This piece joins the two front legs of a steel storage cabinet and carries the front edge of its floor. The legs are 15 mm square steel tubes with their inner faces 765.5 mm apart, and the piece is welded between them, flush front and back. The floor's flange lies along its top and brings 150 N, evenly spread, with less than 2 mm of sag allowed.

Each door turns on a 5 mm steel pin dropped in from above, 368.5 mm either side of mid-length and midway between front and back. A 9 mm collar on the pin rests on the top face. The pin must stay upright when a forced door pushes it sideways with 460 N, centred 3.9 mm above that face. Up to 25 mm of height is free. It is painted, with a coat of about 70 microns, for indoor use. We need 20,000 a year.

A closed tube suits both jobs: it is stiff along its length, and its two walls hold a pin at two heights. I take stock S235 tube, 15 x 20 x 1 mm, stood on its narrow side and sawn to 765.5 mm.

With 150 N spread along it, the second moment of about 3,520 mm⁴ gives 1.2 mm of sag and 41 MPa. A 15 mm square tube has half that stiffness and would sag about 2.4 mm, over the limit.

The pin holes are 5.5 mm and go through both walls, 368.5 mm either side of the middle, drilled in a jig. The coat closes them to about 5.36 mm, so the pin still drops in. With 19 mm between wall centres, the 460 N side load becomes about 570 N on the upper wall, or 113 MPa in bearing. The same holes vent the tube while its ends are welded.

CAD program (CadQuery, mm):

```python
"""Rail."""

import cadquery as cq

WIDTH = 800
GAP = 3  # round the doors
PROUD = 1
SIDE_X = WIDTH / 2 - PROUD
POST = 17.5  # square; its front is the stile
POST_X = SIDE_X - POST / 2
OPEN_X = SIDE_X - POST
LEG, RAIL_H, TUBE_R = 15, 20, 1.5
TUBE_WALL = 1
RAIL_L = 2 * POST_X - LEG
PIN_HOLE = 5.5
PIN_IN = 10
PIVOT_X = OPEN_X - GAP - PIN_IN


def pair(size):
    return -size, size


def grid(xs, ys):
    return [(x, y) for x in xs for y in ys]


def rail_tube():
    bore = (
        cq.Workplane("XY")
        .box(RAIL_L, LEG - 2 * TUBE_WALL, RAIL_H - 2 * TUBE_WALL)
        .edges("|X")
        .fillet(TUBE_R - TUBE_WALL)
    )
    return (
        cq.Workplane("XY")
        .box(RAIL_L, LEG, RAIL_H)
        .edges("|X")
        .fillet(TUBE_R)
        .cut(bore)
    )


rail = (
    rail_tube()
    .faces(">Z")
    .workplane(origin=(0, 0, 0))
    .pushPoints(grid(pair(PIVOT_X), [0]))
    .hole(PIN_HOLE)  # for the lower pins; they also vent the tube
)

result = rail
```
